This part hangs a camera's roll joint from a turning cup. Datum: a point on the roll axis, z along it to the rear. The cup's vertical axis crosses the roll axis at z = -27.8 mm, at 60°. The cup is 28.3 mm across, its underside is 32.25 mm above that crossing, and it takes two M2 screws from the rear, 4.4 mm apart and 5.5 mm up.

About the roll axis sit:
- flanged bearings 6 x 10 x 3, at z = -1.45 to 1.55 and 9.05 to 12.05, flanges outward, with a wave washer 0.3 mm high under the rear flange;
- a stator, 11.2 mm bore, at 2.9 to 9.4, whose leads run back to the board, with a plug that passes a 4 x 2.2 mm slot;
- a rotor, 18.8 mm across to 9.8, with a 19.8 mm skirt to 3.9 and a 34° stop lug, 21.4 mm across to 5.4, turning ±45° about its lowest position;
- an 18.6 mm board at 14.35, on two M1.4 screws 16 mm apart;
- a cover over the board and the neck's back, seated at 14, on two M1.4 screws 8 mm apart and 10.7 mm up the neck from the axis.

Three cables, 1.25 mm at most, come down from the cup: one to the board, two over it and on along the roll axis. Loads: 30 N sideways at z = -35.3; 1 N m on the stop. Make 1,200 yearly, light.

Bearings, motor and board share one axis, so a round housing of 21.4 mm carries them all, and a neck 11 x 11 mm climbs to the cup. It is milled from 6061-T6.

Both bearings sit in one straight 10.02 mm bore, cut in one pass, so they line up. The boss round it is only 0.6 mm thick. The bonded stator backs it from z = 2.9 on, but the front bearing sits ahead of that, in the bare boss. The push loads this bearing with 30 × 45.85 / 10.5 = 131 N. At the stator's face that bends the boss, whose section modulus is 49.6 mm³, to 131 × 2.85 / 49.6 = 7.5 MPa, so it holds. A notch under the housing gives the lug its swing and forms both stops, so they need no setting.

The upper end is a saddle cut to the cup's radius, with a 1.4 mm lip that reaches under the cup. It resists rocking when the head is pushed sideways, which two screws 4.4 mm apart would do poorly.

An 8 mm wide pocket in the neck's back takes the cables and leaves 1.5 mm at the sides and 2 mm in front. Three grooves, 0.35 mm deep, run along those sides. The push twists this open trough by 30 × 43.8 = 1,314 N mm, about 57 MPa in shear.

CAD program (build123d, mm):

```python
"""Arm."""

import math
from functools import cache
from build123d import *

PITCH_Y, PITCH_Z = -6.5, 22.5  # where the pitch axis crosses the roll axis
ROLL_TILT = 30  # the roll axis rises to the rear
ROLL_START = 35.3  # along the roll axis, from the pitch axis to the rotor's face
CUP_Z = 58.5  # underside of the yaw cup
M14, M16, M2, M25, M3 = 1.4, 1.6, 2, 2.5, 3
PITCH = {M14: 0.3, M16: 0.35, M2: 0.4, M25: 0.45, M3: 0.35}
CLEAR = {M14: 1.6, M16: 1.8, M2: 2.2}
SINK = {M14: 2.2, M16: 2.6, M2: 3.2}  # counterbores
MF106, MF74 = (6, 10, 3), (4, 7, 2.5)  # flanged bearings: bore, outside, width
FLANGE_T, FLANGE_OVER = 0.6, 1.2  # their flanges
B686 = (6, 13, 3.5)  # the bearings of yaw, without a flange
WAVE_H = 0.3  # wave washers, as fitted
YAW_SPACER_L, ROLL_SPACER_L, SHIM = 3, 7.5, (4, 5, 0.3)  # between the inner rings of yaw, roll and pitch
RING_RELIEF = 0.15  # keeps what clamps an inner ring off the outer one
ROLL_MOTOR = (11.2, 16, 6.5, 18.8)
SLIP = 0.02  # play of a pilot
LEAD_IN = 0.3  # chamfer of a mouth
WALL_STEP = 0.1  # keeps a cutter off the wall of the pocket above
MAGNET_H = 1.5
MAGNET_GAP = 0.3
RETAINER_FLANGE_H = 0.5
ROLL_RANGE = (-40, 40)
OVERTRAVEL = 5  # from the end of a range to its hard stop
CUP_D = 28.3
CUP_H = 10.5
GROOVE_W, GROOVE_DEPTH, GROOVE_PITCH, GROOVE_FIRST, GROOVES = 1, 0.35, 2, 1.6, 3  # shared by cup and arm
ARM_TOP = 10.4
YAW_BOSS_END = 3.4
YAW_COVER_T = 1.4
ARM_SCREW_X, ARM_SCREW_Z, ARM_SCREW_SEAT = 2.2, 5.5, 17.6
ARM_WAY_D, ARM_WAY_Z, ARM_WAY_END = 4.8, 1.5, 21  # cable way from cup to neck
HOUSING_D, NECK_W, NECK_FLARE = 21.4, 11, 9
ARM_FRONT, ARM_BACK, ARM_KNEE_R, ARM_THROAT_R, ARM_CHAMFER, ARM_LEDGE = 3, 14, 7, 2.5, 0.8, 10.9
NOSE_L = 3.5
NOSE_WALL = 0.5
ROLL_FLANGE_T = 1.4
SKIRT_D = 19.8
SKIRT_TOP = 3.9
SKIRT_GAP = 0.2
ROLL_POCKET_D, ROLL_STATOR, ROLL_SHOULDER_D, ROLL_WEB = 19.3, 2.9, 12.4, 10.4
LUG_ANGLE = 34
LUG_NOTCH_FLOOR = 5.6
LUG_ROOT_ANGLE = 7
NECK_POCKET_W, NECK_POCKET_SPAN, NECK_POCKET_FLOOR, NECK_SLOT_W = 8, (12.3, 20.8), 5, 3.6
ARM_COVER_SCREW = (4, 10.7)
PITCH_BOSS_END = -3.7
DRIVER_SCREW_R = 8
DRIVER_PAD_D = 2.6
LEAD_ANGLE = 148
LEAD_SLOT = (4, 2.2)
ROLL_LEAD = (8.1, LEAD_ANGLE)
ARM_GROOVES = [GROOVE_FIRST + i * GROOVE_PITCH for i in range(GROOVES)]
RETAINER_H = RETAINER_FLANGE_H + MAGNET_H
ROLL_FLANGE_SEAT = NOSE_WALL - NOSE_L
ROLL_FLANGE_FACE = ROLL_FLANGE_SEAT + ROLL_FLANGE_T
ROLL_BOSS_END = ROLL_FLANGE_FACE + RING_RELIEF + FLANGE_T
YAW_PAIR, ROLL_PAIR, PITCH_PAIR = YAW_BOSS_END, ROLL_BOSS_END - FLANGE_T, PITCH_BOSS_END - FLANGE_T  # where each pair of bearings starts
YAW_RETAINER, ROLL_RETAINER, PITCH_SHAFT_SEAT = PAIR_ENDS = [start + 2 * bearing[2] + between for start, bearing, between in (
    (YAW_PAIR, B686, YAW_SPACER_L), (ROLL_PAIR, MF106, ROLL_SPACER_L), (PITCH_PAIR, MF74, SHIM[2]))]
YAW_WEB_TOP, ROLL_WEB_TOP = (z - FLANGE_T for z in PAIR_ENDS[:2])
ROLL_WASHER_SEAT, PITCH_WASHER_SEAT = (z - FLANGE_T - WAVE_H for z in PAIR_ENDS[1:])
YAW_DRIVER, ROLL_DRIVER, PITCH_DRIVER = (z + RETAINER_H + MAGNET_GAP for z in PAIR_ENDS)
DOWN = (Align.CENTER, Align.CENTER, Align.MAX)
UP = (Align.CENTER, Align.CENTER, Align.MIN)
YAW = Pos(0, 0, CUP_Z)
YOKE = Pos(0, PITCH_Y, PITCH_Z) * Rot(ROLL_TILT, 0, 0)
ROLL = YOKE * Location(Plane((0, ROLL_START, 0), x_dir=(-1, 0, 0), z_dir=(0, 1, 0)))
OVER = Rot(180, 0, 0)
YAW_IN_ARM = ROLL.inverse() * YAW
REARWARD = Location(Plane((0, 0, 0), x_dir=(1, 0, 0), z_dir=(0, 1, 0)))


def polar(radius, angle):
    return radius * math.cos(math.radians(angle)), radius * math.sin(math.radians(angle))


def pair(x, y):
    return [(-x, y), (x, y)]


DRIVER_SCREWS = pair(DRIVER_SCREW_R, 0)


def hole(d, depth):
    """A round hole down from each current location."""
    Cylinder(d / 2, depth, align=DOWN, mode=Mode.SUBTRACT)


def drilled_depth(d, thread):
    return thread + 2 * PITCH[d]


def tapped(d, thread):
    """A blind thread, and the tap's room under it."""
    hole(d, thread)
    hole(d - PITCH[d], drilled_depth(d, thread))


def at_height(points, z):
    return [(x, y, z) for x, y in points]


def broken(outline):
    """Corners (diameter, z) or (diameter, z, chamfer) of a turned piece, as points (radius, z)."""
    points, result = [Vector(c[0] / 2, c[1]) for c in outline], []
    for i, (corner, point) in enumerate(zip(outline, points)):
        neighbours = (points[i - 1], points[(i + 1) % len(points)])
        result += [point + (n - point).normalized() * corner[2] for n in neighbours] if len(corner) > 2 else [point]
    return [(p.X, p.Y) for p in result]


def half_section(outline):
    with BuildSketch(Plane.XZ) as section:
        Polygon(*broken(outline), align=None)
    return section.sketch


def rounded_inside(sketch, radius, step=0):
    """A pocket's outline with the corners that a cutter of that radius leaves, stepped in from the wall above it."""
    with BuildSketch() as pocket:
        add(sketch)
        offset(amount=-radius - step)
        offset(amount=radius)
    return pocket.sketch


def span_rectangle(span, radius, more=0):
    left, right, bottom, top = span
    with BuildSketch() as rectangle:
        with Locations(((left + right) / 2, (bottom + top) / 2)):
            RectangleRounded(right - left + 2 * more, top - bottom + 2 * more, radius + more)
    return rectangle.sketch


def lead_slot(radius, angle):
    with BuildSketch() as slot:
        with Locations(polar(radius, angle)):
            SlotOverall(*LEAD_SLOT, rotation=angle + 90)
    return slot.sketch


def lead_in(d, size=LEAD_IN):
    """Chamfers the mouth of a hole at each current location."""
    Cone(d / 2, d / 2 + size, size, align=DOWN, mode=Mode.SUBTRACT)


def level(z, sketch):
    return Pos(0, 0, z) * sketch


def seat(bearing):
    """Leaves room for retaining compound."""
    return bearing[1] + SLIP


def flange_recess(bearing):
    return bearing[1] + FLANGE_OVER + 0.4


BOARD_THREAD = 2.4


def board_pocket(d, lobes, steps):
    """A round pocket; the lobes that take a board's screws stand in from its wall."""
    with BuildSketch() as pocket:
        Circle(d / 2)
        for x, y in lobes:
            SlotCenterPoint((1.5 * x, 1.5 * y), (x, y), DRIVER_PAD_D, mode=Mode.SUBTRACT)
    return rounded_inside(pocket.sketch, 1.6, steps * WALL_STEP)


ARM_SCREWS = [Pos(x, ARM_SCREW_SEAT, z) * REARWARD for x, z in pair(ARM_SCREW_X, ARM_SCREW_Z)]
NECK_L = 45
ARM_THREAD = 2.6
SKIRT_ROOM_D, SKIRT_ROOM_FLOOR, SKIRT_ROOM_CHAMFER = SKIRT_D + 2 * SKIRT_GAP, SKIRT_TOP + SKIRT_GAP, 0.4


def arm_outline(inset=0):
    """Housing and neck, seen along the roll axis."""
    with BuildSketch() as outline:
        Circle(HOUSING_D / 2 - inset)
        Rectangle(NECK_W - 2 * inset, NECK_L, align=(Align.CENTER, Align.MIN))
        fillet([v for v in outline.vertices() if 0 < v.Y < HOUSING_D], NECK_FLARE + inset)
    return outline.sketch


def arm_point(z, height, y=None):
    """In the arm's side view: the point at a height above the cup's underside, either at z or y behind the yaw axis."""
    a, b = ((YAW_IN_ARM * Pos(0, t, height)).position for t in (0, 1))
    point = a + (b - a) * (y if z is None else (z - a.Z) / (b.Z - a.Z))
    return point.Y, point.Z


def arm_back(inset):
    """Side view of all that lies inside a line which follows the arm's back and top."""
    knee = arm_point(ARM_BACK - inset, ARM_TOP - inset)
    with BuildSketch(Plane.YZ) as side:
        Polygon((-HOUSING_D, ARM_BACK - inset), knee, arm_point(None, ARM_TOP - inset, 0), (-HOUSING_D, -HOUSING_D), align=None)
        fillet(side.vertices().sort_by_distance(knee)[0], ARM_KNEE_R - inset)
    return side.sketch


def arm_side():
    knee, throat = arm_point(ARM_BACK, ARM_TOP), arm_point(ARM_FRONT, -YAW_COVER_T)
    with BuildSketch(Plane.YZ) as side:
        Polygon((-HOUSING_D, ARM_FRONT), (-HOUSING_D, ARM_BACK), knee, arm_point(None, ARM_TOP, ARM_LEDGE), arm_point(None, -YAW_COVER_T, ARM_LEDGE), throat, align=None)
        fillet(side.vertices().sort_by_distance(knee)[0], ARM_KNEE_R)
        fillet(side.vertices().sort_by_distance(throat)[0], ARM_THROAT_R)
    return side.sketch


def arm_grooves():
    with BuildPart() as grooves:
        for inset in ARM_GROOVES:
            extrude(arm_back(inset - GROOVE_W / 2), HOUSING_D, both=True)
            extrude(arm_back(inset + GROOVE_W / 2), HOUSING_D, both=True, mode=Mode.SUBTRACT)
        extrude(arm_outline(GROOVE_DEPTH), NECK_L, both=True, mode=Mode.SUBTRACT)
    return grooves.part


def lug_sector(angle):
    """So many degrees of the housing's rim, about its lowest point."""
    with BuildSketch() as sector:
        Polygon((0, 0), *[polar(HOUSING_D, -90 + way * angle / 2) for way in (-1, 0, 1)], align=None)
    return sector.sketch


def lug_notch(more=0):
    with BuildSketch() as notch:
        add(lug_sector(LUG_ANGLE + ROLL_RANGE[1] - ROLL_RANGE[0] + 2 * (OVERTRAVEL + more)))
        Circle(ROLL_MOTOR[1] / 2, mode=Mode.SUBTRACT)
    return notch.sketch


def driver_pads():
    with BuildSketch() as pads:
        with Locations(*DRIVER_SCREWS):
            Circle(DRIVER_PAD_D / 2 - WALL_STEP)
    return pads.sketch


def neck_pocket():
    return span_rectangle((-NECK_POCKET_W / 2, NECK_POCKET_W / 2, *NECK_POCKET_SPAN), 2.1)


def neck_slot():
    return span_rectangle((-NECK_SLOT_W / 2, NECK_SLOT_W / 2, ROLL_POCKET_D / 2 - NECK_SLOT_W, NECK_POCKET_SPAN[0] + NECK_SLOT_W), 1.6)


@cache
def arm_skin():
    with BuildPart() as skin:
        extrude(arm_outline(), NECK_L, both=True)
        extrude(arm_side(), HOUSING_D, both=True, mode=Mode.INTERSECT)
        ledge_end = arm_point(None, -YAW_COVER_T, ARM_LEDGE)
        front = [e for e in skin.edges() if e.center().Z < ARM_FRONT + 0.01 and e.center().Y < ledge_end[0] - 0.01
                 and (abs(e.center().X) > NECK_W / 2 - 0.01 or e.center().Y < 0)]
        chamfer(front, ARM_CHAMFER)
    return skin.part


@cache
def make_arm():
    """Its saddle is screwed to the yaw cup; its housing carries the roll stator, bearings and driver board."""
    with BuildPart() as arm:
        add(arm_skin())
        add(arm_grooves(), mode=Mode.SUBTRACT)
        with Locations(YAW_IN_ARM):
            Cylinder(CUP_D / 2, 2 * CUP_H, align=UP, mode=Mode.SUBTRACT)
        # motor room round the bearing boss, a step for the rotor's skirt, and the notch in which its lug swings
        with Locations(Pos(0, 0, ARM_FRONT) * OVER):
            hole(SKIRT_ROOM_D, SKIRT_ROOM_FLOOR - ARM_FRONT)
            lead_in(SKIRT_ROOM_D, SKIRT_ROOM_CHAMFER)
        revolve(half_section([(0, 0), (ROLL_POCKET_D, 0), (ROLL_POCKET_D, ROLL_WEB), (0, ROLL_WEB)]), Axis.Z, mode=Mode.SUBTRACT)
        stator_top = ROLL_STATOR + ROLL_MOTOR[2]
        revolve(half_section([(0, ROLL_WEB), (ROLL_SHOULDER_D, ROLL_WEB), (ROLL_SHOULDER_D, stator_top), (ROLL_MOTOR[0], stator_top),
                              (ROLL_MOTOR[0], ROLL_BOSS_END), (0, ROLL_BOSS_END)]), Axis.Z)
        extrude(lug_notch(), LUG_NOTCH_FLOOR, mode=Mode.SUBTRACT)
        extrude(lug_notch(LUG_ROOT_ANGLE), SKIRT_ROOM_FLOOR, mode=Mode.SUBTRACT)
        with Locations((0, 0, ARM_BACK)):
            hole(seat(MF106), ARM_BACK - ROLL_BOSS_END)
            hole(flange_recess(MF106), ARM_BACK - ROLL_WASHER_SEAT)
        # board room, and the cable's way down the neck
        extrude(level(ROLL_WEB_TOP, board_pocket(ROLL_POCKET_D, DRIVER_SCREWS, 0)), ARM_BACK, mode=Mode.SUBTRACT)
        extrude(level(ARM_BACK, driver_pads()), ROLL_DRIVER - ARM_BACK)
        extrude(level(NECK_POCKET_FLOOR, neck_pocket()), ARM_BACK, mode=Mode.SUBTRACT)
        extrude(level(ROLL_WEB_TOP, neck_slot()), ARM_BACK, mode=Mode.SUBTRACT)
        with Locations(YAW_IN_ARM * Pos(0, ARM_WAY_END, ARM_WAY_Z) * REARWARD):
            hole(ARM_WAY_D, ARM_WAY_END)
        with Locations(*[YAW_IN_ARM * at for at in ARM_SCREWS]):
            hole(CLEAR[M2], ARM_SCREW_SEAT)
            Cylinder(SINK[M2] / 2, ARM_BACK, align=UP, mode=Mode.SUBTRACT)
        with Locations(*at_height(DRIVER_SCREWS, ROLL_DRIVER)):
            tapped(M14, BOARD_THREAD)
        with Locations(*at_height(pair(*ARM_COVER_SCREW), ARM_BACK)):
            tapped(M14, ARM_THREAD)
        extrude(level(ROLL_WEB, lead_slot(*ROLL_LEAD)), ROLL_WEB_TOP - ROLL_WEB, mode=Mode.SUBTRACT)
    return arm.part


result = make_arm()
```
